- Rotating top of a drone's outrunner motor; it carries the magnet ring and drives the propeller.
- Datum: the motor's mounting face; heights upward.
- Steel ring, bonded on: 32.5 mm outside, 30.1 bore, from 7 to 16.3.
- Fourteen magnets bonded inside the ring, evenly spaced: 20° of arc each, from 7.3 to 14.3, inner radius 14.2.
- Standing stator: 28 mm across, top at 14. Its coils rise to 15.8 within radius 13 and need cooling air.
- Shaft: 5.53 mm seat, pressed in, with a 7 mm collar below at 16.5.
- The propeller's 13.5 mm hub sits on top at 20.
- 0.33 N m peak, 22,000 rpm; must allow balancing.
- 1,200 a year.

At 22,000 rpm everything here must run true, so the spigot, recess and shaft seat are turned in one chucking from 7075. The 30.07 mm spigot centres the steel ring. Its bore is 28.4 mm, flush with the magnets and 0.2 mm off the stator, which leaves a wall of 0.83 mm.

Fourteen notches milled in the spigot's edge set the magnets' spacing, so no jig is needed for bonding. The ceiling at 16.5 clears the coils by 0.7 mm. Six windows let air through to them. The spokes between are 2.2 mm wide and about 2.5 deep at their outer ends; at peak torque each takes about 4 N there, which bends it to less than 15 MPa. The top slopes up to a 13 mm flat for the propeller. The corner of the recess has room for balancing putty.

The model, in build123d:

```python
"""Bell. Each magnet seats in a notch of the spigot. The finished rotor is balanced with epoxy putty in the corner of the recess"""

from math import radians, tan
from build123d import *

MOTOR_D, MOTOR_H = 32.5, 20
POLES = 14
MAGNET_ARC = 20
RING_ID = 30.1
RING_Z = 7
RING_H = 9.3
RING_PLAY = 0.03
BELL_Z = RING_Z + RING_H
SPIGOT_H, BELL_BORE, BELL_CEILING, BELL_RIM, BELL_EDGE, BELL_HUB_D = 2, 28.4, 16.5, 18.8, 0.8, 13
TOOTH_H, MAGNET_PLAY = 1.5, 0.3  # teeth on the bell's spigot space the magnets; the play is in degrees
SPOKES, SPOKE_W, WINDOW_R = 6, 2.2, (7.2, 14.1)
SEAT_D = 5.5


def outline(corners, plane=Plane.XY):
    """A face from corners (u, v) or (u, v, radius)."""
    with BuildSketch(plane) as sketch:
        Polygon(*[c[:2] for c in corners], align=None)
        for u, v, radius in (c for c in corners if len(c) == 3):
            fillet(sketch.vertices().sort_by_distance((u, v, 0))[0], radius)
    return sketch.sketch


def turning(corners):
    """The half section (radius, z) of a round piece."""
    return outline(corners, Plane.XZ)


r, spigot, bore, seat = MOTOR_D / 2, (RING_ID - RING_PLAY) / 2, BELL_BORE / 2, SEAT_D / 2
foot, notch = BELL_Z - SPIGOT_H - TOOTH_H, 2 * r * tan(radians(MAGNET_ARC + MAGNET_PLAY) / 2)
with BuildPart() as bell:
    revolve(turning([
        (seat + 0.3, BELL_CEILING), (bore, BELL_CEILING), (bore, foot), (spigot - 0.3, foot), (spigot, foot + 0.3),
        (spigot, BELL_Z), (r, BELL_Z), (r, BELL_RIM - BELL_EDGE), (r - BELL_EDGE, BELL_RIM), (BELL_HUB_D / 2, MOTOR_H), (seat, MOTOR_H), (seat, BELL_CEILING + 0.3)]), Axis.Z)
    with BuildSketch(Plane.XY.offset(BELL_CEILING - 0.1)) as windows:
        Circle(WINDOW_R[1])
        Circle(WINDOW_R[0], mode=Mode.SUBTRACT)
        with PolarLocations(r / 2, SPOKES):
            Rectangle(r, SPOKE_W, mode=Mode.SUBTRACT)
        fillet(windows.vertices(), 1.6)
    extrude(amount=MOTOR_H, mode=Mode.SUBTRACT)
    with BuildSketch(Plane.XY.offset(foot)):
        with PolarLocations(0, POLES):
            Polygon((r / 2, -notch / 4), (r, -notch / 2), (r, notch / 2), (r / 2, notch / 4), align=None)
    extrude(amount=TOOTH_H, mode=Mode.SUBTRACT)

result = bell.part
```
